The nodding head of a guide robot sits on this neck, with its servo.

Datum: the neck's foot on the torso's top; x to the figure's left, y to its back.
- Torso: 4.5 mm of plate with a slot 8.8 × 13.8 mm; four M3 screws from below at (±7.5, ±5).
- Nod axis: along x at z = 47.
- Servo: 23 × 12 mm, shaft toward +x, lugs seated at x = 2.5, screws at z = 38.5 and 66.5. It goes in with its lead attached; the plug, 5.7 × 9.8 mm, must pass down into the torso.
- The head's other pivot: an 8 mm bush, seated at x = −20 and held by an M3 screw. The head's yoke is 41 mm wide inside.
- The head nods ±25° and must stop at 27°. Behind the axis, stop its 6 mm mast; in front, a tongue 22.5 ahead of the axis and reaching 24.5 below it.
- Front face: a 2.2 × 6.5 mm tapping screw at x = 0, z = 33; it holds no other part.
- 100 N on the face, 47 above the axis, must spare the servo.
- Ten a year.

The shove sets the form. If the stop were near the axis, 100 N would be multiplied there, so I take it level with the push. A spine as wide as the neck rises behind the servo to a horn, which the mast meets 42 to 52 mm from the axis. In front, the tongue meets the neck's own face at y = −9.

The post is 23 × 18 mm with 3 mm walls. A 7 mm web carries the servo in a window open to the front, so it slides in with its lead on. A cheek on the other side holds an insert for the bush. The lead runs down inside and out through a 6.2 × 11 mm slot in the spigot that locates the foot. The foot's screws go into inserts. One more small screw hole is in the front.

Such a shape, hollow and branching, is made for sintered nylon. I estimate 31 MPa at worst, against 48; to be tested.

The model, in CadQuery:

```python
"""Neck post."""

from math import cos, radians, sin
import cadquery as cq

MICRO_SERVO = dict(l=23, w=12, h=22.5, out=6, lug_z=18.5, lug_t=2.5, span=32, cap_d=11.6, cap_h=6.5, teeth=20, d=4.8, spline=3, holes=[(-8.5, 0), (19.5, 0)], hole_d=2.3, screw=2)
SERVO_WINDOW_PLAY = 0.4
TOP_Z = 198
SHEET_T = 2
NECK_W = 23
NECK_D = 18
NECK_WALL = 3
NECK_TOP = 235.5
NECK_PIVOT = 247
NECK_Z = TOP_Z + SHEET_T
NECK_FACE_SCREW_Z = 233
NECK_SCREW, NECK_INSERT_L, NECK_SLOT, NECK_FOOT, NECK_LID = (7.5, 5), 6, (6.2, 11), 10, 5
NECK_THROAT = 236.5  # the head servo's JST XH 3-way plug passes under the web
NECK_SERVO_X, NECK_WEB, NECK_WEB_TOP, NECK_WINDOW_R = -16, 7, 272, 1
CHEEK_OUT = -20
CHEEK_T = 3
CHEEK_ROOT = 231
CHEEK_KNEE = 237
NECK_PLATE_T = 2.5
NECK_SPIGOT = (8.2, 13.2)
SPINE_ROOT, SPINE_KNEE, SPINE_Y, SPINE_TIP, SPINE_TIP_W, NECK_HORN = 214, 238, 24, 5, 12, (42, 52)  # the horn stands behind the middle of the face
PITCH_STOP = 27  # the mast meets the neck's horn, and the yoke's tongue the neck's front
MAST_FOOT = 30
MAST_T = 6
HEAD_D = 106
TAPPING_PILOT = 1.7
LEAD_IN = 0.3
SIDES = (-1, 1)


def polar(r, angle, centre=(0, 0)):
    return (centre[0] + r * cos(radians(angle)), centre[1] + r * sin(radians(angle)))


NECK_SCREWS = [(s * NECK_SCREW[0], t * NECK_SCREW[1]) for s in SIDES for t in SIDES]
NECK_WEB_X = NECK_SERVO_X + MICRO_SERVO["lug_z"]

half, inner, servo, window = NECK_W / 2, NECK_W / 2 - NECK_WALL, MICRO_SERVO, (MICRO_SERVO["w"] + SERVO_WINDOW_PLAY) / 2
top, root, knee, pivot, cheek, web = NECK_TOP - NECK_Z, CHEEK_ROOT - NECK_Z, CHEEK_KNEE - NECK_Z, NECK_PIVOT - NECK_Z, CHEEK_OUT + CHEEK_T, NECK_WEB_X - NECK_WEB

# the post, and the cheek for the head's pivot inside the head
neck = (
    cq.Workplane("XZ", origin=(0, NECK_D / 2, 0))
    .polyline([(-half, 0), (half, 0), (half, top), (-inner, top), (cheek, knee + 3), (cheek, pivot + 5), (CHEEK_OUT, pivot + 5), (CHEEK_OUT, knee), (-half, root)])
    .close()
    .extrude(NECK_D)
    .edges("|Z")
    .filter(lambda e: 0 < e.Center().z < root)
    .fillet(1.5)
)

# a spigot locates the neck and lines the slot in both plates
spigot = (
    cq.Workplane("XY")
    .rect(*NECK_SPIGOT)
    .extrude(-SHEET_T - NECK_PLATE_T)
    .edges("|Z")
    .fillet(2)
    .faces("<Z")
    .edges()
    .chamfer(LEAD_IN)
)
slot = cq.Workplane("XY", origin=(0, 0, -NECK_FOOT)).rect(*NECK_SLOT).extrude(2 * NECK_FOOT).edges("|Z").fillet(1)
neck = neck.union(spigot).cut(slot)

# the web that carries the servo
web_plane = cq.Workplane("YZ", origin=(web, 0, 0))
servo_window = (  # open to the front: the servo slides in with its lead on
    web_plane.center(window - NECK_D, pivot + servo["l"] / 2 - servo["out"])
    .rect(2 * NECK_D, servo["l"] + SERVO_WINDOW_PLAY)
    .extrude(NECK_WEB)
    .edges("|X")
    .fillet(NECK_WINDOW_R)
)
servo_screws = (
    web_plane.pushPoints([(0, pivot + along) for along, _ in servo["holes"]])
    .circle(TAPPING_PILOT / 2)
    .extrude(NECK_WEB)
)
servo_web = (
    web_plane.center(0, top + (NECK_WEB_TOP - NECK_TOP) / 2)
    .rect(NECK_D, NECK_WEB_TOP - NECK_TOP)
    .extrude(NECK_WEB)
    .cut(servo_window)
    .cut(servo_screws)
)
neck = neck.union(servo_web)

# the way for the servo's lead
lead_way = (
    cq.Workplane("XZ", origin=(0, NECK_D / 2 - NECK_WALL, 0))
    .polyline([
        (-inner, NECK_FOOT), (inner, NECK_FOOT), (inner, top - NECK_LID), (web + NECK_WALL, top - NECK_LID), (web, NECK_THROAT - NECK_Z), (web, pivot),
        (cheek, pivot), (cheek, knee + 1), (-inner - 1, root + 1), (-inner, root - NECK_LID),
    ])
    .close()
    .extrude(NECK_D - 2 * NECK_WALL)
)
neck = neck.cut(lead_way)

# a spine as wide as the neck rises behind the servo to the horn
horn = [polar(along, 90 - PITCH_STOP, polar(MAST_T / 2, -PITCH_STOP, (0, pivot))) for along in NECK_HORN]  # the mast's back lies on it at the stop
spine = (
    cq.Workplane("YZ", origin=(-half, 0, 0))
    .polyline([
        (window, SPINE_ROOT - NECK_Z), (NECK_D / 2, SPINE_ROOT - NECK_Z), (SPINE_Y, SPINE_KNEE - NECK_Z), polar(SPINE_TIP, -PITCH_STOP, horn[1]), horn[1], horn[0],
        polar(MAST_FOOT - 1, 90 - PITCH_STOP, polar(MAST_T / 2 + 0.5, -PITCH_STOP, (0, pivot))), (window, NECK_WEB_TOP - NECK_Z),
    ])
    .close()
    .extrude(NECK_W)
)

# the back wall ties the cheek to the spine
back_wall = (
    cq.Workplane("XZ", origin=(0, NECK_D / 2, 0))
    .polyline([(cheek, knee), (-half, top), (-half, pivot + 5), (cheek, pivot + 5)])
    .close()
    .extrude(NECK_D / 2 - window)
)
neck = neck.union(spine).union(back_wall)

for s in SIDES:
    neck = neck.cut(
        cq.Workplane("XZ")
        .polyline([(s * half, NECK_WEB_TOP - NECK_Z), (s * half, horn[1][1]), (s * SPINE_TIP_W / 2, horn[1][1])])
        .close()
        .extrude(-HEAD_D)
    )

face_screw = cq.Workplane("XZ", origin=(0, -NECK_D / 2, NECK_FACE_SCREW_Z - NECK_Z)).circle(TAPPING_PILOT / 2).extrude(-NECK_D / 2)
pivot_hole = cq.Workplane("YZ", origin=(CHEEK_OUT, 0, pivot)).circle(4 / 2).extrude(CHEEK_T)
inserts = cq.Workplane("XY").pushPoints(NECK_SCREWS).circle(4 / 2).extrude(NECK_INSERT_L + 1)
neck = neck.cut(face_screw).cut(pivot_hole).cut(inserts)

result = neck
```
